- Tube of a small microscope that watches a fibre joint; it slides to focus. Two per splicer, 10,000 a year.
- Datum: the fibre; distances run along the optical axis (mm).
- Glazed wall: ends at 14. Stay clear of it.
- Lens: 6 mm doublet, 2.8 at its edge, front face at 15.7. It is shifted slightly and glued while viewing a reference fibre.
- Camera: its 9 mm collar slips over the tube's end, with the board at 55.
- Guide block: from 23 to 35, reamed 9 mm bore in aluminium.
- A 2 mm pin stands out of the guide parallel to the axis, 6.3 and 3.3 off it, to stop rotation.
- Spring round the tube: 9.8 inside, 11 outside, 9 free; it pushes away from the fibre with about 1.6 N at 5 long.
- Focus cam: 9 mm disc, ±0.4 throw, its shaft square to the axis and 4 to one side. It begins 5.5 from the axis and pushes toward the fibre.
- Stray light spoils the picture.

Almost everything here is round about one axis, so the barrel is turned from brass. Sliding diameter, bore and lens seat are cut in one chucking, which keeps the lens true to the slide. Brass also runs well in a greased aluminium bore.

- **Tube:** 8.96 mm outside, for 0.04 mm of play in the guide, and 40 mm long, from 15 to 55. At full focus travel it still clears the glazed wall by 0.6 mm.
- **Lens seat:** 6.1 mm wide and 4 mm deep. The lens edge ends 0.5 mm short of the shoulder, which leaves room to set it before the glue cures.
- **Flange:** from 40 to 42, so the spring is 5 mm long at mid travel. It is 18 mm across because the cam starts 5.5 mm off the axis; a flange of the spring's size wouldn't reach it. A 2.1 mm hole in it runs on the pin.
- **Finish:** blackened, against stray light in the 5.4 mm bore.

The cam pushes off centre, so the slide must be greased.

CAD program (FreeCAD, mm):

```python
"""Barrel."""

import FreeCAD as App
import Part
from FreeCAD import Vector

PIN_RUN = 2.1
BARREL_D = 9
BARREL = (15, 55)
FLANGE = (40, 42)
GUIDE_PIN = (6.3, -3.3)

FLANGE_D, BARREL_FIT, BARREL_BORE, LENS_SEAT = 18, BARREL_D - 0.04, 5.4, (6.1, 4)

flange = Part.makeCylinder(FLANGE_D / 2, FLANGE[1] - FLANGE[0], Vector(0, 0, FLANGE[0]))
bore = Part.makeCylinder(BARREL_BORE / 2, BARREL[1] - BARREL[0], Vector(0, 0, BARREL[0]))
lens_seat = Part.makeCylinder(LENS_SEAT[0] / 2, LENS_SEAT[1], Vector(0, 0, BARREL[0]))
guide_pin = Part.makeCylinder(PIN_RUN / 2, 3, Vector(*GUIDE_PIN, FLANGE[1]), Vector(0, 0, -1))

barrel = Part.makeCylinder(BARREL_FIT / 2, BARREL[1] - BARREL[0], Vector(0, 0, BARREL[0]))
barrel = barrel.fuse(flange).cut(bore).cut(lens_seat).cut(guide_pin).removeSplitter()

result = barrel
Part.show(result)
```
